Two arms of a scissor lift stand side by side with their inner faces 1,300 mm apart, and cross members near the ends of the pair must keep them parallel. The worst case is a sideways push of 2.5 kN at one end of the pair, 2,100 mm from the pins that hold the other end, which with two such members 1,780 mm apart puts a bending moment of 1.2 kN m into each end of each member. The member is joined to the flat faces of the arms in a dry indoor hall, and 120 are needed a year.

The push tries to fold the pair into a parallelogram, so the member works in bending at its ends. Round tube of 63.5 x 5 mm has a section modulus of 12.5 cm³, and 1.2 kN m gives 96 MPa. S355 leaves a good reserve for the welds at the ends, where the moment is highest.

A round tube is equally stiff whichever way the arms lean, and it needs no turning to a set angle in the welding jig.

It is sawn square to 1,300 mm. The length sets the distance between the arms, and the square ends sit flat on their faces for a weld all round.

CAD program (FreeCAD, mm):

```python
"""Brace."""

import FreeCAD as App
import Part
from FreeCAD import Vector

BOSS_L = 110
BUSH_T = 4
SHIM_T = 5.5
SHIM_PLAY = 0.5
ARM_SPACER_T = 10
BOSS_GAP = ARM_SPACER_T + SHIM_T + SHIM_PLAY + BUSH_T  # the arms pass each other at 30, as EN 1570-1 asks
ARM = dict(w=250, h=100, wall=8, r=12)
OUTER_Y = 830
BRACE = dict(d=63.5, wall=5)
INNER_Y = OUTER_Y - BOSS_L - BOSS_GAP

start = ARM["h"] / 2 - INNER_Y
end = INNER_Y - ARM["h"] / 2

base = Vector(start, 0, 0)
axis = Vector(1, 0, 0)
outer = Part.makeCylinder(BRACE["d"] / 2, end - start, base, axis)
bore = Part.makeCylinder(BRACE["d"] / 2 - BRACE["wall"], end - start, base, axis)
bar = outer.cut(bore)

result = bar
Part.show(result)
```
